Front housing of a robot's nodding head. Datum: the tilt axis at mid-width; y rearward, z up.

It holds a cover glass 180.4 × 270.4 × 1.5, corners 33.7, centred at z 73, face at y −67, on foam tape 0.5 thick and 8 wide. Behind the glass: a display 143 × 228, centred at z 68, and at z 195 two cameras at x ±52 and a 50 × 9 one between them. A metal plate with its front at y −55 is held by 2.9 mm screws at x ±81, z −22 and 168. The rear cover begins at y −18.

A microphone board, 88 × 48 × 1.6, slides in from behind under the top. Foam rings, pressed to 2.8, seal its six microphones to the top: two at x ±36, y −38.2, and four at x ±18, 7.8 ahead of and behind that line. Oval speaker inserts, 66 × 22, sit in the sides at y −43, z 108; a 36 × 7 card tray on the left at y −40, z 18.

The 54 mm neck stands below the axis; the head tilts 5° forward and 40° back. A rubber flap, 66 × 23 × 2, is glued inside the chin from y −61 to −38 and fills most of the opening ahead of the neck. No pinched fingers. At most 200 × 300. 1,500 a year.

One deep frame takes glass, electronics and side openings, which suits a moulding. PC-ABS with 2.5 mm side walls takes knocks; the front is 185 × 275 mm, and the sides widen 1° rearward for draft.

The glass lies flush in a recess 2 mm deep: 1.5 of glass and 0.5 of tape. A 1.1 mm gap all round lets the plastic shrink more than the glass. Over 40 K the difference along the height is about 0.7 mm, half of it at each end.

Four bosses, 8 mm high, meet the metal plate. Two lips under the top guide the microphone board, with six sound holes above it.

The chin has a notch, 57 mm wide at its front, that begins 58 mm ahead of the axis. The neck's front is at 27 mm, so 31 mm stays free between the hard edge and the neck when the head is upright and over 20 mm when it nods forward. Ahead of the neck, only the soft rubber flap comes closer, to 11 mm and 5 mm. The notch's hard sides come to 9 mm and 6 mm at their rear ends, but they pass beside the neck and don't close on its front. The notch's sides lean 3°, because the mould slides shut along them. Side openings, sound holes and the two vents in the chin need slides.

The model, in build123d:

```python
"""Head frame."""

from math import cos, radians, sin, tan
from build123d import *

PLATE_T = 3.04
THIN_WALL = 2.5
DRAFT = 1
SHUT_OFF = 3
THIN_CORNER_R = THIN_WALL / 2
ROOT_R = 0.8
SMALL_PILOT = 2.3
SIDES = (1, -1)
UP = (0, 0, 1)
FRONT = (0, -1, 0)
REAR = (0, 1, 0)
LEFT = (1, 0, 0)


def corners(x, y, centre=(0, 0)):
    return [(centre[0] + i * x, centre[1] + j * y) for i in SIDES for j in SIDES]


BOARD_T = 1.6
MIC_BOARD, MIC_Y, MIC_PAD, MIC_RAIL_DRAFT = (88, 48), -38.2, 0.4, 0.5
GASKET_FITTED = 2.8
MICS = [(36 * cos(radians(a)), 9 * sin(radians(a))) for a in range(0, 360, 60)]
HEAD_W, HEAD_H, HEAD_CORNER, HEAD_MID = 185, 275, 36, 73
FACE_Y = -67
JOINT_Y = -18
JOINT_GAP = 0.4
HEAD_GLASS_T = 1.5
GLASS_RIM = 1.2
GLASS_TAPE_T = 0.5
LEDGE_Y = FACE_Y + HEAD_GLASS_T + THIN_WALL
DISPLAY, DISPLAY_Z = (143, 228, 4.5), 68  # 10.1 inch module
CAMERA_Z = 195
CAMERA_X = 52
INSERT, INSERT_Y, INSERT_Z, INSERT_X, GRILLE_PITCH = (22, 66, 1.4), -43, 108, 91.8, 46
CARD, CARD_Y, CARD_Z, EJECT_Z = (36, 7), -40, 18, -4
VENT_X, VENT_Y, NOTCH_W = 44, -48, 59
NOTCH_Y = -58
CARRIER_Y = -52
CARRIER_FRONT = CARRIER_Y - PLATE_T
MIC_Z = HEAD_MID + HEAD_H / 2 - THIN_WALL + (MIC_Y - FACE_Y) * tan(radians(DRAFT)) - MIC_PAD - GASKET_FITTED
CARRIER_SCREWS = corners(81, 95, (0, HEAD_MID))


def across(y):
    """A sketch plane at y with x and z as its axes; a positive extrude goes toward the front."""
    return Plane.XZ.offset(-y)


def pin(point, way, d, length, draft=DRAFT):
    """A drafted round that is d across at its tip and widens that way."""
    return Solid.make_cone(d / 2, d / 2 + length * tan(radians(draft)), length, Plane(origin=point, z_dir=way))


def rims(edges, centres):
    """Those of the edges that are circles about these points."""
    return [edge for edge in edges.filter_by(GeomType.CIRCLE) if any((edge.arc_center - Vector(centre)).length < 0.01 for centre in centres)]


def rounded_outline(points, inset=0):
    """A face through (u, v, corner radius)."""
    with BuildSketch() as outline:
        Polygon(*[p[:2] for p in points], align=None)
        for u, v, radius in points:
            if radius:
                fillet(outline.vertices().sort_by_distance((u, v, 0))[0], radius)
        if inset:
            offset(amount=-inset)
    face = outline.face()
    return face if face.normal_at().Z > 0 else -face


def head_outline(y, inset=0):
    """The head's outline at depth y; it grows backward by the draft."""
    inset -= (y - FACE_Y) * tan(radians(DRAFT))
    with BuildSketch(across(y)) as outline:
        with Locations((0, HEAD_MID)):
            RectangleRounded(HEAD_W - 2 * inset, HEAD_H - 2 * inset, HEAD_CORNER - inset)
    return outline.sketch


def head_room():
    with BuildPart() as part:
        extrude(head_outline(LEDGE_Y, THIN_WALL), LEDGE_Y - JOINT_Y - 1, taper=-DRAFT)
        fillet(part.faces().sort_by(Axis.Y)[0].edges(), THIN_CORNER_R)
    return part.part


def head_side_cuts(side):
    """Seat of the side insert and its sound holes; on the left, the card tray's slot and the hole for its ejector."""
    with BuildPart() as part:
        with BuildSketch(Plane.YZ.offset(side * INSERT_X)):
            with Locations((INSERT_Y, INSERT_Z)):
                SlotOverall(INSERT[1] + 0.3, INSERT[0] + 0.3, rotation=90)
        extrude(amount=side * 60, taper=-DRAFT)
        add([pin((side * 89, INSERT_Y, INSERT_Z + s * GRILLE_PITCH / 2), (side, 0, 0), 13, 4) for s in SIDES])
        if side > 0:
            add(pin((89, CARD_Y, EJECT_Z), LEFT, 2, 63))
            with BuildSketch(Plane.YZ.offset(89)):
                with Locations((CARD_Y, CARD_Z)):
                    SlotOverall(*CARD, rotation=90)
            extrude(amount=60, taper=-DRAFT)
    return part.part


def head_vents():
    with BuildPart() as part:
        with BuildSketch(Plane.XY.offset(HEAD_MID - HEAD_H / 2 + 4)):
            with Locations(*[(s * VENT_X, VENT_Y) for s in SIDES]):
                SlotOverall(20, 5)
        extrude(amount=-60, taper=-DRAFT)
    return part.part


def mic_holes():
    return [pin((x, MIC_Y + y, HEAD_MID + HEAD_H / 2 - 3), UP, 1.5, 60) for x, y in MICS]


def mic_rails():
    """Two lips that the microphone board slides in on; they press its gaskets to a pad under the head's top."""
    root, length = LEDGE_Y - 0.5, 41
    taper = (MIC_Y - root) * tan(radians(MIC_RAIL_DRAFT))
    lip, pad = MIC_Z - BOARD_T + taper, MIC_Z + GASKET_FITTED - taper
    with BuildPart() as part:
        for width, low, high, draft, mode in ((MIC_BOARD[0] + 5.6, lip - 2.2, pad + 2, 1, Mode.ADD), (MIC_BOARD[0] + 0.5, lip, pad, -1, Mode.SUBTRACT), (MIC_BOARD[0] - 5.6, lip - 5, lip + 1, -1, Mode.SUBTRACT)):
            with BuildSketch(across(root)):
                with Locations((0, (low + high) / 2)):
                    Rectangle(width, high - low)
            extrude(amount=-length, taper=draft * MIC_RAIL_DRAFT, mode=mode)
    return part.part


def neck_notch():
    front = NOTCH_W / 2 - 1
    rear = front - NOTCH_Y * tan(radians(SHUT_OFF))
    with BuildPart() as part:
        with BuildSketch(Plane.XY.offset(HEAD_MID - HEAD_H / 2 - 3)):
            add(rounded_outline([(front, NOTCH_Y, 14), (rear, 0, 0), (-rear, 0, 0), (-front, NOTCH_Y, 14)]))
        extrude(amount=8)
    return part.part


with BuildPart() as part:
    extrude(head_outline(FACE_Y), FACE_Y - JOINT_Y + JOINT_GAP, taper=-DRAFT)
    add(head_room(), mode=Mode.SUBTRACT)
    extrude(head_outline(FACE_Y, GLASS_RIM), -HEAD_GLASS_T - GLASS_TAPE_T, taper=DRAFT, mode=Mode.SUBTRACT)
    with BuildSketch(across(LEDGE_Y)):
        with Locations((0, DISPLAY_Z)):
            RectangleRounded(DISPLAY[0] + 2, DISPLAY[1] + 2, 2)
        with Locations((0, CAMERA_Z)):
            SlotOverall(52, 10)
            with GridLocations(2 * CAMERA_X, 0, 2, 1):
                Circle(4)
    extrude(amount=THIN_WALL, taper=-DRAFT, mode=Mode.SUBTRACT)
    add([mic_rails(), *[pin((x, CARRIER_FRONT, z), FRONT, 6, CARRIER_FRONT - LEDGE_Y + 0.5) for x, z in CARRIER_SCREWS]])
    fillet(rims(part.edges(), [(x, LEDGE_Y, z) for x, z in CARRIER_SCREWS]), ROOT_R)
    add([pin((x, LEDGE_Y - 0.5, z), REAR, SMALL_PILOT - 0.1, 10, 0.5) for x, z in CARRIER_SCREWS], mode=Mode.SUBTRACT)
    add([head_side_cuts(1), head_side_cuts(-1), head_vents(), neck_notch(), *mic_holes()], mode=Mode.SUBTRACT)

result = part.part
```
